Two upright posts carry a patrol robot's camera pod, and a lidar has to look past them. Each post is a hollow box that hides cables of up to 5 mm; this part forms all of it but one broad side.
- Below is a solid aluminium foot, 165 × 16 mm. Above, 401 mm higher, is a flat shelf.
- A flat plate, 165 mm wide and 2 mm thick, closes the open side, flush with the foot.
- The lidar's axis is 190 mm from the post's near edge, in line with its long side. A post may hide no more than 7°.
- In a 3 g jolt the top pushes across the thin direction with 220 N; both ends are held against turning.
- Outdoors, in rain and sun.
- 80 a year.

Seen from the lidar only the thin edge counts: 16 mm at 190 mm hides 4.8°, within the 7° allowed. So the post keeps the foot's thickness all the way up.

I fold the channel from 2 mm 5052-H32. One broad wall and two narrow ones come from a single blank with two bends of 2 mm inner radius, and the only long seams left are those of the closing plate. The channel is 165 mm wide and 14 mm deep, and the plate makes up the 16. That leaves 12 mm inside, enough for the 5 mm cables side by side.

With its plate on, the box has a section modulus of about 4100 mm³ in the thin direction. The jolt gives 220 N × 401 / 2 = 44 N m at each end, or 11 MPa. The channel is cut square at both ends for welding, and powder coated afterwards.

The model, in CadQuery:

```python
"""Post channel. z is counted from the ground: the foot's top is at 521, the shelf at 922. The open side faces +y."""

import cadquery as cq

HULL_TOP = 500
SKIN = 2
FLOOR_T = 3
POST_L = 165
POST_W = 16
POST_CAP_T = 12
MAST_PLATE_T = 6
SHELF_Z = 922
BEND_R = 2  # inside radius of the folds

POST_FOOT = HULL_TOP + FLOOR_T + MAST_PLATE_T
POST_LOW = POST_FOOT + POST_CAP_T

x, y = POST_L / 2 - SKIN, POST_W / 2 - SKIN
height = SHELF_Z - POST_LOW

inside = (
    cq.Workplane("XY", origin=(0, -y, POST_LOW))
    .box(2 * x, 2 * y, height, centered=(True, False, False))
    .edges("|Z and <Y")
    .fillet(BEND_R)
)
channel = (
    cq.Workplane("XY", origin=(0, -y - SKIN, POST_LOW))
    .box(POST_L, 2 * y + SKIN, height, centered=(True, False, False))
    .edges("|Z and <Y")
    .fillet(BEND_R + SKIN)
    .cut(inside)
)

result = channel
```
